The shelf of a freeze dryer is cooled and heated by silicone oil, and a small reservoir for the oil's expansion hangs on the outside of the vacuum chamber's stainless back plate. Design the part that carries this reservoir and also closes its open front end: the reservoir is a stainless tube 88.9 mm across with a 2 mm wall, it lies square to the plate with its front edge 30 mm away, weighs under 1 kg when filled, and holds oil at up to 1 bar. From the tube's axis there are 60 mm to the plate's edge on one side, 75 mm to a fitting above and 90 mm to a foam block below; 300 are needed a year.

One piece has to be both a bracket and the end of a vessel. A channel does both: its web closes the tube, and two flanges 30 mm deep reach back to the chamber. It is laser-cut from 3 mm stainless 304 and folded, so that it can be welded to the stainless tube and plate without a change of metal.

The web is 110 mm wide and 104 mm high. Its bends have a 6 mm outer radius, which leaves 98 mm flat, so the 88.9 mm tube has about 4.5 mm on each side for its weld. The flanges' outer faces stand 55 mm from the axis, 5 mm inside the plate's edge, which leaves room for a weld there too.

At 1 bar the web, taken as a disc held at the tube's bore, sees 0.75 x 0.1 x 42.5² / 3² = 15 MPa, which is low for 304.

The model, in build123d:

```python
"""Reservoir bracket."""

from build123d import *

BASE_T = 3
BACK = 430
BACK_T = 10
BEHIND = BACK + BACK_T
TANK_Y = BEHIND + 30
plane = Plane.XY.offset(-52)
corners = [(55, 0), (55, TANK_Y - BEHIND), (-55, TANK_Y - BEHIND), (-55, 0)]
t = BASE_T
length = 104
radius = None

with BuildPart() as strip:
    with BuildSketch(plane):
        with BuildLine():
            FilletPolyline(*corners, radius=radius or 2 * t)
            offset(amount=t, side=Side.LEFT)
        make_face()
    extrude(amount=length)

result = strip.part
```
